Behind the side panel of a chest of drawers, each middle drawer frame needs something solid to end against. That is this part.

It fits between two posts 352 mm apart. The space from the panel's flat inner face to the posts' inner faces is 21 mm. Take the frame's mid-height as datum. Each post presents two 8 mm dowels, standing out 24 mm, 16 mm above and below the datum and 10.5 mm from the posts' inner face. The frame is 18 mm thick and is glued on along its end. It brings two more 8 mm dowels, standing out 16 mm, at the datum height and 131 mm either side of mid-length.

Up to 200 N comes down through the front one. The part is never seen. The works needs 8,000 a year, and assemblers should not have to think which way round it goes.

This is a plain maple block, 352 × 50 × 21 mm, planed, cut to length and bored. It fills the space between panel and frame, so it can be glued to the panel's face as well as dowelled to the posts.

The 50 mm height leaves 5 mm of wood outside the end holes, which are 25 mm deep for 24 mm of dowel. Two dowels 32 mm apart stop the block from rolling when the frame loads its inner face.

The frame's dowels enter two 8 mm holes bored right through. With everything symmetrical, the block fits either way round, and the open far ends are hidden by the panel. A 200 N load bears on 8 × 16 mm, or 1.6 MPa. It stays unpainted, which also keeps the glue faces clean.

The part in CadQuery (millimetres):

```python
"""Bearer. Dowelled between the posts and glued to the panel; it goes in either way round.

Here y points up, with the frame's mid-height at y = 0, and z runs through the thickness.
"""

import cadquery as cq

CASE_D = 452
POST = 50
PANEL_T = 15
PANEL_RECESS = 14
BEARER_H, BEARER_DOWELS = 50, (-16, 16)
END_SPAN = CASE_D - 2 * POST
BEARER_T = POST - PANEL_RECESS - PANEL_T
DOWEL_D = 8
DOWEL_DEPTH = 25
BEARER_DOWEL_Y = 95

BEARER_HOLES = (BEARER_DOWEL_Y - CASE_D / 2, CASE_D / 2 - BEARER_DOWEL_Y)  # along the bearer, from its mid-length

bearer = (
    cq.Workplane("XY")
    .box(END_SPAN, BEARER_H, BEARER_T)
    .faces(">Z")
    .workplane(centerOption="CenterOfBoundBox")
    .pushPoints([(x, 0) for x in BEARER_HOLES])
    .hole(DOWEL_D)
)
for end in ("<X", ">X"):
    bearer = (
        bearer.faces(end)
        .workplane(centerOption="CenterOfBoundBox")
        .pushPoints([(y, 0) for y in BEARER_DOWELS])
        .hole(DOWEL_D, DOWEL_DEPTH)
    )

result = bearer
```
